Requirements for a small inspection cover on the side of a robot's wrist:

- It closes a 56 mm round opening in a flat steel lid 3 mm thick.
- The lid has six M5 threads on a 76 mm circle round the opening.
- Behind the opening a motor lead turns with the wrist, so nothing may reach more than 5 mm inside the lid.
- Stock M5 × 8 screws are to be used.
- Chips and water from hosing down strike it. Fitters take it off often, sometimes with gloves on.

The robot is built 400 times a year, with one such cover each.

A plain disc does the job, but only with a gasket under it. Its 96 mm diameter gives a 20 mm overlap round the opening, with the screws in the middle of it: 10 mm to the opening and 10 mm to the rim.

The sheet is 3.04 mm S235, which stays flat under six screws and after many removals. An M5 × 8 screw passes the cover, the gasket and the 3 mm lid and stands out about 0.4 mm inside, clear of the lead.

The holes are 5.5 mm, so the cover drops on in any of six positions. It is laser-cut and painted. Bare sheet on sheet would let hosed water in, so a 1.5 mm NBR gasket is glued to its back, 96 mm outside and 56 mm inside, with the same six holes. It is a piece of its own, and the model shows the steel disc alone. The M5 × 8 screws still pass right through the lid's threads. How well the cover with its gasket keeps out hosed water, also along the screws, has to be tested.

The model, in build123d:

```python
"""Hub cover. Over the hole through which motor 6's lead is inspected."""

import math
from collections import namedtuple
from typing import NamedTuple
from build123d import *

STOCK = 4  # on cast faces that are machined
THIN = 3.04
GASKET = 1.5  # NBR, a piece of its own, glued to the cover's back
Thread = namedtuple("Thread", "pitch core clear head key sink")
METRIC = {3: Thread(0.5, 2.5, 3.4, 5.5, 2.5, 6.5), 4: Thread(0.7, 3.3, 4.5, 7, 3, 8), 5: Thread(0.8, 4.2, 5.5, 8.5, 4, 10), 6: Thread(1, 5, 6.6, 10, 5, 11),
          8: Thread(1.25, 6.8, 9, 13, 6, 15), 10: Thread(1.5, 8.5, 11, 16, 8, 18), 12: Thread(1.75, 10.2, 13.5, 18, 10, 20),
          16: Thread(2, 14, 17.5, 24, 14, 26), 24: Thread(3, 21, 25, 36, 36, 48)}


def top(z, x=0, y=0):
    return Plane((x, y, z), x_dir=(1, 0, 0), z_dir=(0, 0, 1))


def polar(r, angle):
    return r * math.cos(math.radians(angle)), r * math.sin(math.radians(angle))


def ring(d, count, start=None):
    """Points on a bolt circle; they straddle the x axis unless a start angle is given."""
    return [polar(d / 2, (180 / count if start is None else start) + 360 * k / count) for k in range(count)]


def disc(d, x=0, y=0):
    return [(x, y, d / 2)]


def outline(circles):
    """The face inside a belt laid anticlockwise round circles (x, y, r)."""
    if len(circles) == 1:
        x, y, r = circles[0]
        return Face(Wire.make_circle(r, top(0, x, y)))
    pairs = list(zip(circles, circles[1:] + circles[:1]))
    normals = [math.atan2(b[1] - a[1], b[0] - a[0]) - math.acos((a[2] - b[2]) / math.dist(a[:2], b[:2])) for a, b in pairs]
    on = lambda c, t: (c[0] + c[2] * math.cos(t), c[1] + c[2] * math.sin(t))
    edges = []
    for (a, b), t, after in zip(pairs, normals, normals[1:] + normals[:1]):
        edges += [Edge.make_line(on(a, t), on(b, t)), Edge.make_three_point_arc(on(b, t), on(b, t + (after - t) % math.tau / 2), on(b, after))]
    return Face(Wire(edges))


def turned(profile, plane=Plane.XY):
    """A body of revolution about the plane's normal, from corners (r, z) or (r, z, fillet)."""
    with BuildPart() as round_body:
        with BuildSketch(Plane.XZ) as half:
            with BuildLine():
                Polyline([p[:2] for p in profile], close=True)
            make_face()
            for r, z, radius in (p for p in profile if len(p) == 3):
                fillet(half.vertices().sort_by_distance((r, z, 0))[0], radius)
        revolve(axis=Axis.Z)
    return plane.location * round_body.part


class Holes(NamedTuple):
    """Drilled holes of full diameter down to depth; kind is drill, ream, tap or flat."""
    on: Plane
    at: list
    d: float
    depth: float
    kind: str = "drill"
    thread: tuple = ()  # size, pitch, depth

    def cutters(self):
        r = self.d / 2
        wall = [(r, -self.thread[2]), (self.thread[0] / 2, -self.thread[2]), (self.thread[0] / 2, 0.2)] if self.thread else [(r, 0.2)]
        hole = turned([(0, -self.depth - (0 if self.kind == "flat" else 0.6 * r)), (r, -self.depth), *wall, (0, 0.2)])
        return [self.on.location * Pos(*p) * hole for p in self.at]


def tapped(on, at, m, engaged, pitch=0):
    core = m - pitch if pitch else METRIC[m].core
    pitch = pitch or METRIC[m].pitch
    depth = math.ceil(engaged + 2 * pitch)
    return Holes(on, at, core, math.ceil(depth + 2 * pitch), "tap", (m, pitch, depth))


def spotfaced(on, at, d, above=STOCK + 2):
    return Holes(on.offset(above), at, d, above, "flat")


class Bolts(NamedTuple):
    """A screwed joint on the face of its tapped piece; the heads bear grip above that face."""
    on: Plane
    at: list
    m: int
    length: float
    grip: float

    def tapped(self):
        return tapped(self.on, self.at, self.m, self.length - self.grip)

    def clear(self, face=Plane.XY):
        """The holes in the clamped piece, in which the joint lies on face."""
        return Holes(face.offset(self.grip), self.at, METRIC[self.m].clear, self.grip + 1)

    def sunk(self, above, face=Plane.XY):
        return spotfaced(face.offset(self.grip), self.at, METRIC[self.m].sink, above)


HUB_COVER_D, HUB_COVER_BOLTS = 96, Bolts(top(THIN), ring(76, 6), 5, 8, THIN + GASKET)
circles = disc(HUB_COVER_D)
thickness = THIN
holes = [(HUB_COVER_BOLTS.at, METRIC[5].clear)]
window = ()

with BuildPart() as piece:
    with BuildSketch():
        add(outline(circles))
        if window:
            add(outline(window), mode=Mode.SUBTRACT)
        for points, d in holes:
            with Locations(points):
                Circle(d / 2, mode=Mode.SUBTRACT)
    extrude(amount=thickness)

result = piece.part
```
